Trim piece for a robot's right forearm: it hides two assembly screws and adds a contrasting oval. Staff must be able to take it off to reach those screws and put it back.

It lies in a recess of the curved forearm shell, 0.8 mm deep and about 178 mm long by 85 mm high. Near one end a round elbow pad, 23 mm across and slightly tapered, stands up through the recess; the cover must clear it. Outside there is free room except at the elbow, where the upper arm's pad is about 10 mm away. A pin 18 mm across joins the two pads through that space.

It carries no load beyond a visitor's fingers and is wiped with a damp cloth. 1,000 a year.

With no load to carry, the cover needs only to keep its curve and lie neatly in the recess. I mould it in ABS as a skin 1.7 mm thick that follows the forearm's surface. A flat sheet would have to be forced into that double curve and would lift at its ends.

It stands 1 mm proud of the arm. That makes the oval read as a separate piece and gives a fingernail an edge. A gap of 0.25 mm all round lets it drop in after painting.

Its underside clears the recess floor by 0.1 mm, enough for thin adhesive tape. Tape needs no clips or holes in the shell, and the cover peels off to bare the screws.

The opening at the elbow is about 24.7 mm across and widens outwards at 2 degrees a side, so it clears the pad and leaves the tool cleanly.

The opening runs out at its full width through the near end of the oval. With those last 12 mm of skin left in, it would be a closed ring round the elbow pin: the cover would lift over the upper arm's pad, which is also 23 mm across, meet the shell behind it and stay there until the upper arm is removed. With the end open, the cover slides off towards the wrist and the pin passes out between its two horns. These curve down round the elbow, so the cover must first lift about 5 mm, for which the 10 mm or so under the upper arm's pad is enough.

The part in build123d (millimetres):

```python
"""Forearm cover right, drawn at its place on the robot: origin on the floor midway between the drive wheels, X to the rear, Y to the robot's right, Z up."""

import functools
import math
from bisect import bisect
from build123d import *

BODY = [
    (100, -261, 0, 262, 0, 262, 0, 0), (200, -237, 0, 236, 0, 237, 0, 0), (300, -216, 0, 208, 0, 215, 0, 0),
    (400, -198, 0, 181, 0, 196, 0, 0), (500, -181, -1, 154, 0, 179, 0, 0.03), (600, -165, -2.5, 128, 0, 162, 0, 0.1),
    (700, -153, -5.5, 106, 0, 145, 0, 0.24), (800, -144, -11.5, 83, 0, 125, 0, 0.44), (880, -136, -16, 58, 0, 104, 0, 0.6),
    (935, -130, -16, 40, 0, 89, 0, 0.66), (985, -129, -20, 40, 0, 88, 1, 0.66), (1035, -138, -18, 70, 0, 108, 4, 0.6),
    (1095, -140, -14, 108, 0, 128, 6, 0.52), (1150, -128, -4, 130, 0, 134, 6, 0.46), (1190, -110, 2, 122, 0, 121, 6, 0.43),
    (1222, -92, 0, 101, 0, 96, 6, 0.42)]
NECK = [(1216, -1, 55, 111, 0, 56, 0, 0.42), (1228, 9, 57, 106, 0, 48, 0, 0.39), (1246, 16, 59, 102, 0, 42, 0, 0.28),
        (1274, 21, 60, 99, 0, 39, 0, 0.12), (1312, 23, 60, 97, 0, 37, 0, 0)]
HEAD = [(-36, 1309, 1385, 1459, 0, 70, 10, 0), (-28, 1299, 1385, 1463, 0, 77, 10, 0), (-10, 1290, 1385, 1466, 0, 85, 9, 0),
        (25, 1286, 1385, 1468, 0, 92, 8, 0), (70, 1290, 1386, 1464, 0, 94, 7, 0), (115, 1298, 1387, 1458, 0, 94, 6, 0),
        (162, 1310, 1390, 1452, 0, 93, 5, 0)]
FACE = [(-52, 1317, 1385, 1452, 0, 62, 10, 0), (-36, 1311, 1385, 1458, 0, 68, 10, 0)]
UPPER_ARM = [(882, -116, -80, -44, -261, 18, 5, 0), (930, -107, -67, -28, -256, 20, 5, 0), (985, -93, -47, 2, -245, 24, 5, 0),
             (1065, -68, -16, 36, -224, 28, 5, 0), (1130, -40, 8, 55, -198, 29, 5, 0), (1186, -18, 26, 68, -165, 26, 5, 0)]
FOREARM = [(-34, -42, 0, 38, -205, 17, 5, 0), (40, -47, 0, 56, -202, 20, 5, 0), (120, -52, 0, 58, -198, 22, 5, 0),
           (200, -50, -4, 42, -192, 20, 5, 0), (272, -33, -8, 17, -184, 16, 5, 0)]
UPPER_OVAL = [(-4, 1133), (-30, 1116), (-59, 1055), (-83, 980), (-95, 926), (-83, 906), (-58, 926), (-22, 985), (6, 1055), (13, 1110)]
FORE_OVAL = [(-25, -2), (-13, 22), (40, 44), (100, 46), (142, 28), (153, -2), (136, -30), (90, -39), (35, -36), (-13, -25)]  # along, across
DRAFT = 0.7  # of trimmed edges unless another is given; this cover's rim has none
ELBOW, FOREARM_DROP = (-72, 912), 35
ELBOW_D = 18


def sin(degrees):
    return math.sin(math.radians(degrees))


def cos(degrees):
    return math.cos(math.radians(degrees))


def tan(degrees):
    return math.tan(math.radians(degrees))


ALONG_HEAD = Plane((0, 0, 0), x_dir=(0, 0, 1), z_dir=(1, 0, 0))
ALONG_FOREARM = Plane((ELBOW[0], 0, ELBOW[1]), x_dir=(-sin(FOREARM_DROP), 0, cos(FOREARM_DROP)), z_dir=(-cos(FOREARM_DROP), 0, -sin(FOREARM_DROP)))
SKINS = {"body": (BODY, (0, 0), Plane.XY), "neck": (NECK, (0, 0), Plane.XY), "head": (HEAD, (0, 88), ALONG_HEAD),
         "face": (FACE, (0, 0), ALONG_HEAD), "upper arm": (UPPER_ARM, (32, 38), Plane.XY), "forearm": (FOREARM, (34, 36), ALONG_FOREARM)}


def row_at(rows, s):
    """The row at station s, on smooth curves through the given rows."""
    k = min(max(bisect([r[0] for r in rows], s) - 1, 0), len(rows) - 2)

    def rate(i):
        a, b = rows[max(i - 1, 0)], rows[min(i + 1, len(rows) - 1)]
        return [(v - u) / (b[0] - a[0]) for u, v in zip(a, b)]

    h = rows[k + 1][0] - rows[k][0]
    t = (s - rows[k][0]) / h
    return [(1 + 2 * t) * (1 - t) ** 2 * a + t * (1 - t) ** 2 * h * p + t * t * (3 - 2 * t) * b + t * t * (t - 1) * h * q
            for a, b, p, q in zip(rows[k], rows[k + 1], rate(k), rate(k + 1))]


def doming(name, s):
    """How far the domes at the ends have drawn the section in: 1 outside them, 0 at the tip."""
    rows, domes, _ = SKINS[name]
    return math.prod(math.sqrt(1 - (1 - left / depth) ** 2) for depth, left in zip(domes, (s - rows[0][0], rows[-1][0] - s)) if depth and left < depth)


def spot(name, s, turn):
    """The point of a skin at station s, so many degrees round from its high edge."""
    _, low, widest, high, centre, half, full, lean = row_at(SKINS[name][0], s)
    size = (1 + full / 100 * sin(2 * turn) ** 2) * doming(name, s)
    c = size * cos(turn)
    u = widest + (high - low) / 2 * c + ((high + low) / 2 - widest) * c * c
    return Vector(u, centre + half * size * sin(turn), s + lean * u)


def section(name, s, grow, arc):
    """A flat outline of the skin, grown square to its surface. An arc short of a full turn is closed by its chord."""
    closed = arc[1] - arc[0] == 360
    count = round((arc[1] - arc[0]) / 15)
    turns = [arc[0] + (arc[1] - arc[0]) * k / count for k in range(count + (not closed))]
    axis = Vector(-row_at(SKINS[name][0], s)[7], 0, 1).normalized()

    def normal(t):
        return (spot(name, s, t + 0.5) - spot(name, s, t - 0.5)).cross(spot(name, s + 0.002, t) - spot(name, s - 0.002, t)).normalized()

    shift = (sum(normal(t).dot(axis) for t in range(0, 360, 45)) / 8) ** 3 * (1 - doming(name, s) ** 4)
    points = []
    for t in turns:
        n = normal(t)
        flat = n - axis * n.dot(axis)
        points.append(spot(name, s, t) + (axis * shift + flat * ((1 - shift * n.dot(axis)) / flat.dot(flat))) * grow)
    curve = Edge.make_spline(points, periodic=closed, parameters=list(range(count + 1)))
    return SKINS[name][2] * Wire([curve] if closed else [curve, Edge.make_line(points[-1], points[0])])


@functools.cache
def hull(name, grow=0, arc=(0, 360), span=None):
    """A skin as a solid, or the part of it within an arc and a span of stations."""
    rows, domes, _ = SKINS[name]
    first, last = span or (rows[0][0], rows[-1][0])
    if any(domes):  # sections crowd toward a dome's tip
        a, b, steps = 4 if domes[0] else 25, 176 if domes[1] else 155, 20
        low, high = -1 if domes[0] else -cos(a), 1 if domes[1] else -cos(b)
        stations = [first + (last - first) * (-cos(a + (b - a) * k / steps) - low) / (high - low) for k in range(steps + 1)]
    else:
        stations = [r[0] for r in rows if first <= r[0] <= last]
        while len(stations) < 15:
            stations = sorted(stations + [(a + b) / 2 for a, b in zip(stations, stations[1:])])
    return Solid.make_loft([section(name, s, grow, arc) for s in stations])


def inset(points, by):
    """A closed run of points moved inward."""
    pairs = list(zip(points, points[1:] + points[:1]))
    sense = math.copysign(1, sum(a[0] * b[1] - a[1] * b[0] for a, b in pairs))
    normals = [Vector(a[1] - b[1], b[0] - a[0]).normalized() * sense for a, b in pairs]
    moves = [(m + n) * (by / (1 + m.dot(n))) for m, n in zip(normals[-1:] + normals, normals)]
    return [(p[0] + m.X, p[1] + m.Y) for p, m in zip(points, moves)]


def side_cut(curve=(), corners=(), near=0, far=-300, draft=DRAFT, grow=0):
    """An outline seen from the side (a smooth curve, then corners), drawn out along Y and narrowing by its draft."""
    wires = []
    for y in (near, far):
        points = [(x, y, z) for x, z in inset([*curve, *corners], abs(y - near) * tan(draft) - grow)]
        smooth, sharp = points[:len(curve)], points[len(curve):]
        steps = [math.dist(a, b) for a, b in zip(curve, [*curve[1:], *curve[:not corners]])]
        edges = [Edge.make_spline(smooth, periodic=not corners, parameters=[sum(steps[:k]) for k in range(len(steps) + 1)])] if curve else []
        if corners:
            edges += Wire.make_polygon(smooth[-1:] + sharp + smooth[:1], close=not curve).edges()
        wires.append(Wire(edges))
    return Solid.make_loft(wires, ruled=True)


def on_forearm(along, aside):
    point = ALONG_FOREARM.from_local_coords((aside, 0, along))
    return point.X, point.Z


def mirrored(make, *sizes):
    """The right-hand twin of a left-hand piece."""
    with BuildPart() as twin:
        add(make(*sizes).mirror(Plane.XZ))
    return twin.part


def oval_of(name):
    return UPPER_OVAL if name == "upper arm" else [on_forearm(*at) for at in FORE_OVAL]


def oval_cover(name):
    with BuildPart() as cover:
        add(hull(name, 1, (182, 358)))
        add(side_cut(oval_of(name), near=-190, draft=0, grow=-0.25), mode=Mode.INTERSECT)
        add(hull(name, -0.7, (90, 450)), mode=Mode.SUBTRACT)
    return cover.part


@functools.cache
def make_forearm_cover_left():
    with BuildPart() as cover:
        add(oval_cover("forearm"))
        for out in (0, 30):  # the opening widens outward and runs out through the near end, so that the cover slides off past the elbow pin
            with BuildSketch(Plane((ELBOW[0], -205 - out, ELBOW[1]), x_dir=-ALONG_FOREARM.z_dir, z_dir=(0, -1, 0))):
                with Locations((30, 0)):
                    SlotCenterToCenter(60, ELBOW_D + 5.5 + 2 * out * tan(2))
        loft(ruled=True, mode=Mode.SUBTRACT)
    return cover.part


result = mirrored(make_forearm_cover_left)
```
